This is the main half of a hot-plug optical module, used at 0 to 70 °C; 50,000 are needed a year. Measured from its rear tip and heat-sink face, the 18.35 mm wide body has a cage stop at 4.2, flap shoulders at 33.8 (125 N) and a front shoulder at 52.4; a screwed cover meets it at height 4.8, 0.5 mm latch arms slide 1.8 mm along both sides, and the board's component face lies at height 5.25, with 0.9 mm tall chips at 15.6 and 3.2 mm optics at 24.5, each behind a 1.0 mm thermal pad squeezed to 0.8 mm. On the optical axis, at height 3.4, it holds a 12.4 x 7.6 mm receptacle by a fork 14.8 mm wide with its front at 58.4 (50 N forward), passes a 7.0 x 3.0 mm ferrule collar, and backs a spring clip at 52.1 (20 N rearward), while keeping radio noise inside. The board is 11.8 mm wide from its front end at 38.0 to 29.3, then 14.8 mm, with a notch 2.0 mm long and 0.75 mm deep in each side at 23.5, a neck 10.8 mm wide from 12.4 to 8.5 and a card edge 16.4 mm wide behind it. Two return springs 1.8 mm across lie in the nose at height 8.6, 4.15 mm to each side of the middle, from 68.3 to the latch arms' catches at 63.75 (5.5 N together at full stroke). Conductive gaskets 0.8 mm thick line the cover's roof, at height 7.7, along both sides.

Stops, seats and heat paths are needed at many heights, so the shell is a zinc die casting, with a slide for the port, tapped holes and nickel plating. The floor is 0.8 mm thick. Pedestals 2.75 mm high under the chips and 0.45 mm under the optics leave just the pads' 0.8 mm.

The flaps bear on square faces 1.6 mm high at the ends of the side grooves. The fork bears on 1.1 mm at each side over 5.3 mm of height, so 50 N gives 50 / (2 x 1.1 x 5.3) = 4.3 MPa. Two ribs behind the ferrule take the clip's push.

To keep noise in, a 3.4 mm long bridge closes the front, with a tunnel 7.4 x 3.4 mm at its narrowest for the collar. Tongues 0.8 mm thick at the root rise 2.35 mm above the seam to overlap the cover, register it and squeeze its gaskets to 0.55 mm.

The model, in FreeCAD:

```python
"""Shell. x = 0 is the rear tip and the port faces -x. The heat-sink face looks down at z = 2.5, so a height over it is z - 2.5."""

import math
import FreeCAD as App
import Part
from FreeCAD import Vector

HALF, BOTTOM, TOP = 18.35 / 2, 2.5, 11.0
SHOULDER_X, STOP_X = -52.4, -4.2
LATCH_X = STOP_X - 29.6
RECESS_HALF, RECESS_Z = 8.2, BOTTOM + 1.4
CARD_T = 1.0
CARD_TOP = TOP - 2.25
CARD_Z = CARD_TOP - CARD_T
AXIS_Z, FACE_X = 5.9, -61.0
PORT_W = 12.6
PORT_H = 7.8
MT_L = 8.0
MT_COLLAR = 2.0
COLLAR_W = 7.0
COLLAR_H = 3.0
FLANGE_X = 3.4
SLEEVE_X = 4.6
SEAT_X = MT_L - MT_COLLAR
SLEEVE_W = 8.2
SLEEVE_H = 4.3
FORK_T = 0.8
FORK_HALF = 7.4
KEEPER_T = 0.3
CLIP_T = 0.3
CLIP_BEND = 3.7
CLIP_HALF = 6.8
CLIP_ANGLE = 5
CLIP_X = MT_L + KEEPER_T
DRAFT = 0.6
DRAFT_IN = 2.0
EDGE_R = 0.3
CORNER_R = 0.5
PLAY = 0.1
GAP = 0.2
SEAM_Z, REAR_X, LIP_Z = 7.3, -8.0, 5.3
LIP_HOLE_X, LIP_HOLE_Y, LIP_HOLE_D = -3.3, 6.25, 1.6
NOSE_X, NOSE_END, NOSE_HALF, NOSE_Z, NOSE_TOP = -71.8, -60.5, 7.5, 1.2, 11.9
CHIN = [(NOSE_X, 6.0), (-70.7, 4.3), (-68.4, 3.5), (-67.0, NOSE_Z)]
FOOT_X, FOOT_CHAMFER, NOTCH_X = -62.6, (1.1, 1.7), -58.9
STEP_TOP = 12.3
SCREW_D = 1.6
SCREW_CLEAR = 1.8
REAR_SCREWS, FRONT_SCREW = [(-10.3, y, TOP - 0.05) for y in (-7.3, 7.3)], (-54.6, 0, STEP_TOP - 0.5)
FLOOR_Z = 3.3
BRIDGE_X = FACE_X + SLEEVE_X + PLAY
BRIDGE_END = -52.9
BRIDGE_HALF = 5.6
BRIDGE_TOP = 10.7
FORK_X, BAY_HALF, FIT = FACE_X + FLANGE_X - FORK_T, FORK_HALF + GAP, 0.05
BACK_X = FACE_X + CLIP_X + CLIP_T + (CLIP_HALF - CLIP_BEND) * math.tan(math.radians(CLIP_ANGLE))
BACK_L, BACK_GAP, BACK_TOP, BACK_LEAD = 1.6, 3.7, 8.0, (0.7, 1.2)
ROOM_X, ROOM_STEP, ROOM_END, WALL_Y, REAR_WALL_X = -53.5, -30.3, -12.1, 8.35, -9.0
ROOM = [(-41.8, 7.85), (-39.0, 6.9), (ROOM_STEP, 6.9), (ROOM_STEP, WALL_Y)]
TONGUE_T = 0.8
TONGUE_TOP = 9.65
SEATS_X = (-27.0, -14.2)
SEAT_L = 2.4
SEAT_Y = 6.6
KEY_X = -23.5
KEY_L = 1.4
KEY_Y = 6.65
STROKE, SHEET, BEND_R = 1.8, 0.5, 0.5
GROOVE_X = -59.8
GROOVE_Y = 8.55
GROOVE_Z = 3.9
DIP_WALL = 7.65
SHOULDER_BREAK = 0.3
TIP_X = -31.0
TIP_Z = 5.5
LUG_X, LUG_H = -35.7, 0.7
DIP_Y = 8.0
RAMP_X = -39.0
DIP_X = -36.4
CATCH_MID = -63.3
CATCH_W = 0.9
CATCH_ROOT = 4.9
POCKET_X, POCKET_END, POCKET_HALF, POCKET_Z = -68.3, -66.5, 5.6, 11.3
CHANNEL_X, CHANNEL_Y, CHANNEL_W = -62.4, CATCH_ROOT - BEND_R - SHEET / 2, 1.8
SPRING_D = 1.8
TROUGH_Z = 10.55
CRADLE_W = 1.4
SPRING_END = CATCH_MID - CATCH_W / 2
NECK_X = -12.4
NECK_END = -8.5
NECK_HALF = 5.4
CHIP_X = -15.6
CHIP_H = 0.9
ENGINE_X = -24.5
ENGINE_H = 3.2
PAD_L = 5.0
PAD_W = 11.5
PAD_GAP = 0.8
PADS = [(ENGINE_X, CARD_Z - ENGINE_H - PAD_GAP), (CHIP_X, CARD_Z - CHIP_H - PAD_GAP)]


def both_sides(half):
    """A closed outline from its half on the +y side."""
    return [*half, *[(x, -y, *r) for x, y, *r in reversed(half)]]


def profile(points, z, radius=0, inset=0):
    """A closed wire at height z through points (u, v) or (u, v, corner radius), moved inwards by the inset."""
    corners = [Vector(p[0], p[1], z) for p in points]
    following = corners[1:] + corners[:1]
    turn = math.copysign(1, sum(p.cross(q).z for p, q in zip(corners, following)))
    edges = []
    first = last = None
    for i, (p, after) in enumerate(zip(corners, following)):
        r = points[i][2] if len(points[i]) > 2 else radius
        a, b = (p - corners[i - 1]).normalize(), (after - p).normalize()
        bend = a.cross(b).z * turn
        half = math.atan2(abs(bend), a.dot(b)) / 2
        along = a + b
        p = p + Vector(-along.y, along.x, 0) * (turn * inset / (1 + a.dot(b)))
        if r:
            r -= inset * math.copysign(1, bend)
        start = p - a * (r * math.tan(half))
        if i:
            edges.append(Part.LineSegment(last, start).toShape())
        else:
            first = start
        last = start
        if r:
            middle = p + (b - a).normalize() * (r / math.cos(half) - r)
            last = p + b * (r * math.tan(half))
            edges.append(Part.Arc(start, middle, last).toShape())
    edges.append(Part.LineSegment(last, first).toShape())
    return Part.Wire(edges)


def prism(points, z0, z1, angle=0, radius=0):
    """A plan at z0, extruded to z1, narrowing by the draft angle."""
    plan = profile(points, z0, radius)
    if not angle:
        return Part.Face(plan).extrude(Vector(0, 0, z1 - z0))
    inset = abs(z1 - z0) * math.tan(math.radians(angle))
    return Part.makeLoft([plan, profile(points, z1, radius, inset)], True, True)


def rect(x0, x1, y1, y0=None):
    y0 = -y1 if y0 is None else y0
    return [(x0, y0), (x1, y0), (x1, y1), (x0, y1)]


def across(points, half):
    """A side view, extruded to both sides."""
    outline = Part.makePolygon([Vector(x, -half, z) for x, z in [*points, points[0]]])
    return Part.Face(outline).extrude(Vector(0, 2 * half, 0))


def bevel(x, z, out_x, out_z, flat, side):
    """The cutter for a chamfer along y, between a level face and a drafted side."""
    x1 = x - out_x * flat
    x2 = x + out_x * side * math.sin(math.radians(DRAFT))
    z2 = z - out_z * side * math.cos(math.radians(DRAFT))
    return across([(x1, z), (x2, z2), (x + out_x, z2), (x + out_x, z + out_z), (x1, z + out_z)], 2 * HALF)


def wall(inset, start=ROOM_X, end=ROOM_END, end_radius=CORNER_R):
    """A line along the inside of the cover's +y wall."""
    return [(start, ROOM[0][1] - inset, end_radius), *[(x + inset * (x == ROOM_STEP), y - inset, CORNER_R) for x, y in ROOM], (end, WALL_Y - inset, end_radius)]


def band(inset, width, side=1, end_radius=0):
    """A strip that follows that wall, and ends short of the room's corners."""
    outer, inner = [wall(i, ROOM_X + CORNER_R + PLAY, ROOM_END - CORNER_R - EDGE_R, end_radius) for i in (inset, inset + width)]
    return [(x, side * y, r) for x, y, r in outer + inner[::-1]]


def arm_grooves(body, z0, z1, tip_z, lug_z):
    """Cuts the latch arms' grooves, tip pockets and stop pockets into the shell, from the seam at z0.
    The groove's floor backs each arm where it bends inwards under the cage's flap, so the arm's curled tip lifts the flap past the shoulder's square face."""
    for s in (-1, 1):
        side = [(FOOT_X, NOSE_HALF), (GROOVE_X, NOSE_HALF), (GROOVE_X, GROOVE_Y), (RAMP_X - STROKE - 2 * GAP, GROOVE_Y),
                (DIP_X - STROKE - 2 * GAP, DIP_WALL), (LATCH_X, DIP_WALL), (LATCH_X, HALF - SHOULDER_BREAK),
                (LATCH_X + 2 * SHOULDER_BREAK, HALF + SHOULDER_BREAK), (FOOT_X, HALF + SHOULDER_BREAK)]
        body = body.cut(prism([(x, s * y) for x, y in side], z0, z1, DRAFT))
        body = body.cut(prism(rect(LATCH_X - 1, TIP_X, s * 2 * HALF, s * (DIP_WALL + FIT)), z0, tip_z))
        body = body.cut(prism(rect(LUG_X - STROKE, LATCH_X, s * (DIP_Y + SHEET / 2 + GAP), s * (DIP_WALL + FIT)), z0, lug_z))
    return body


def make_port(mouth=NOSE_X - 1):
    # the room for the MPO plug, and the tunnel under the bridge for the receptacle's sleeve and the ferrule's collar
    seat = FACE_X + SEAT_X + GAP
    parts = []
    for x, end, w, h, r in ((BRIDGE_X, mouth, PORT_W, PORT_H, EDGE_R), (seat, BRIDGE_X, SLEEVE_W + GAP, SLEEVE_H + GAP, EDGE_R),
                            (BRIDGE_END + GAP, seat, COLLAR_W + 2 * GAP, COLLAR_H + 2 * GAP, EDGE_R)):
        parts.append(prism(rect(-w / 2, w / 2, AXIS_Z + h / 2, AXIS_Z - h / 2), x, end, -DRAFT, r))
    # drawn in (y, z) and extruded along x
    return parts[0].fuse(parts[1]).fuse(parts[2]).rotated(Vector(0, 0, 0), Vector(1, 1, 1), 120)


tapped = True
slope = math.tan(math.radians(DRAFT))

shell = prism(rect(FOOT_X, 0, HALF), BOTTOM, SEAM_Z, DRAFT)
shell = shell.fuse(prism(rect(FOOT_X, SHOULDER_X, HALF), BOTTOM, 0, DRAFT))
foot_side, foot_flat = FOOT_CHAMFER
shell = shell.cut(bevel(SHOULDER_X - BOTTOM * slope, 0, 1, -1, foot_flat, foot_side))

# long lip, with the recess for the cage's stop tab
shell = shell.cut(across([(REAR_X, TOP), (REAR_X, LIP_Z), (1, LIP_Z), (1, TOP)], 2 * HALF))
lip_edge = min(shell.Edges, key=lambda e: e.CenterOfMass.distanceToPoint(Vector(0, 0, LIP_Z)))
shell = shell.makeFillet(CORNER_R, [lip_edge])
shell = shell.cut(prism(rect(STOP_X, 1, RECESS_HALF), BOTTOM, RECESS_Z))
for s in (-1, 1):
    shell = shell.cut(Part.makeCylinder(LIP_HOLE_D / 2, TOP, Vector(LIP_HOLE_X, s * LIP_HOLE_Y, 0)))

# side grooves, and the notches beside the nose
shell = arm_grooves(shell, SEAM_Z, GROOVE_Z, TIP_Z, GROOVE_Z - LUG_H)
shell = shell.cut(prism(rect(FOOT_X - 1, NOSE_END, 2 * HALF), TOP, BOTTOM))
for s in (-1, 1):
    notch = [(FOOT_X, GROOVE_Z + 1), (FOOT_X, BOTTOM), (NOTCH_X, BOTTOM, CORNER_R), (NOTCH_X, GROOVE_Z + 1)]
    notch = prism(notch, -s * GROOVE_Y, -s * (GROOVE_Y + HALF))
    shell = shell.cut(notch.rotated(Vector(0, 0, 0), Vector(1, 0, 0), 90))

# nose
nose_plan = rect(NOSE_X - PLAY / 2, NOSE_END + PLAY, NOSE_HALF)
nose = prism(nose_plan, BOTTOM, NOSE_Z, DRAFT).fuse(prism(nose_plan, BOTTOM, NOSE_TOP, DRAFT))
nose = nose.makeFillet(EDGE_R, [e for e in nose.Edges if e.BoundBox.ZMin > NOSE_TOP - 0.01 and e.BoundBox.XLength > 1])
chin = [Vector(x, -HALF, z) for x, z in [*CHIN, (CHIN[3][0], 0), (NOSE_X - 1, 0), (NOSE_X - 1, CHIN[0][1])]]
chin = Part.Wire([Part.Arc(*chin[:3]).toShape(), *Part.makePolygon(chin[2:] + chin[:1]).Edges])
chin = Part.Face(chin).extrude(Vector(0, 2 * HALF, 0))
shell = shell.fuse(nose.cut(chin))

# pocket, and on each side a trough, a slot and a channel; until the catch is in its slot, the spring rests on the trough's rear end
# the spring lies in an opening of the trough's floor, and the catch reaches below it; opening and slot run through to the port
shell = shell.cut(prism(rect(POCKET_X, POCKET_END, POCKET_HALF), NOSE_TOP, POCKET_Z, DRAFT_IN, CORNER_R))
port_top = AXIS_Z + PORT_H / 2
for y in (-CHANNEL_Y, CHANNEL_Y):
    # the trough has its full width above its floor, and only the opening's width below
    width = SPRING_D + GAP
    trough = prism(rect(POCKET_X, SPRING_END + PLAY, y + width / 2, y - width / 2), NOSE_TOP, port_top, DRAFT)
    above = prism(rect(POCKET_X - 1, SPRING_END + 1, y + width, y - width), TROUGH_Z, NOSE_TOP + 1)
    opening = prism(rect(POCKET_X - 1, SPRING_END + 1, y + CRADLE_W / 2, y - CRADLE_W / 2), NOSE_TOP, port_top, DRAFT)
    shell = shell.cut(trough.common(above.fuse(opening)))
    for x0, x1, width, z in ((SPRING_END, CHANNEL_X + GAP, SHEET + 2 * GAP, port_top), (CHANNEL_X, GROOVE_X, CHANNEL_W, TROUGH_Z)):
        shell = shell.cut(prism(rect(x0, x1, y + width / 2, y - width / 2), NOSE_TOP, z, DRAFT))

# room, the fork's bay, bridge over the ferrule, pedestals under the optics and chips
room = [*wall(FIT + TONGUE_T, BRIDGE_END, NECK_X + FIT), (NECK_X + FIT, NECK_HALF + FIT), (REAR_WALL_X, NECK_HALF + FIT)]
room = prism(both_sides(room), SEAM_Z, FLOOR_Z, DRAFT_IN, CORNER_R)
floor = min(room.Faces, key=lambda f: f.CenterOfMass.z)
shell = shell.cut(room.makeFillet(EDGE_R, floor.Edges))
shell = shell.cut(prism(rect(FORK_X - FIT / 2, BRIDGE_X, BAY_HALF), SEAM_Z, AXIS_Z - PORT_H / 2, DRAFT))
shell = shell.fuse(prism(rect(BRIDGE_X - PLAY, BRIDGE_END, BRIDGE_HALF), SEAM_Z, BRIDGE_TOP, DRAFT, CORNER_R))
for x, z in PADS:
    shell = shell.fuse(prism(rect(x - PAD_L / 2 - GAP, x + PAD_L / 2 + GAP, PAD_W / 2 + GAP), FLOOR_Z, z, DRAFT_IN, CORNER_R))

for s in (-1, 1):
    # the tongue that registers the cover and presses the gasket, and the rib behind the backing clip
    shell = shell.fuse(prism(band(FIT, TONGUE_T, s), SEAM_Z, TONGUE_TOP, DRAFT_IN))
    rib = prism(rect(BACK_X - FIT / 2, BACK_X + BACK_L, s * (ROOM[0][1] - CORNER_R), s * BACK_GAP), FLOOR_Z, BACK_TOP, DRAFT)
    rib = rib.cut(bevel(BACK_X - FIT / 2 + (BACK_TOP - FLOOR_Z) * slope, BACK_TOP, -1, 1, *BACK_LEAD))
    shell = shell.fuse(rib)
    # the board's seats and its side key; the key in its neck places the card edge and takes the connector's drag
    for x, length, y, top in (*[(x, SEAT_L, SEAT_Y, CARD_Z) for x in SEATS_X], (KEY_X, KEY_L, KEY_Y, CARD_TOP)):
        shell = shell.fuse(prism(rect(x - length / 2, x + length / 2, s * (WALL_Y - EDGE_R), s * y), FLOOR_Z, top, DRAFT, EDGE_R))
    x, y, _ = REAR_SCREWS[s > 0]
    key = prism([(NECK_X + FIT, y), (NECK_X + FIT, s * (NECK_HALF + FIT), CORNER_R), (NECK_END - FIT, s * (NECK_HALF + FIT), CORNER_R), (NECK_END - FIT, y)],
                SEAM_Z, CARD_TOP + GAP, DRAFT)
    key = key.cut(Part.makeCylinder(SCREW_CLEAR / 2 + PLAY, TOP, Vector(x, y, 0)))
    shell = shell.fuse(key)

shell = shell.cut(make_port())
if tapped:
    for x, y, _ in REAR_SCREWS:
        shell = shell.cut(Part.makeCylinder(SCREW_D / 2, TOP, Vector(x, y, 0)))
    shell = shell.cut(Part.makeCylinder(SCREW_D / 2, BRIDGE_TOP - AXIS_Z, Vector(*FRONT_SCREW[:2], AXIS_Z)))

result = shell.removeSplitter()
Part.show(result)
```
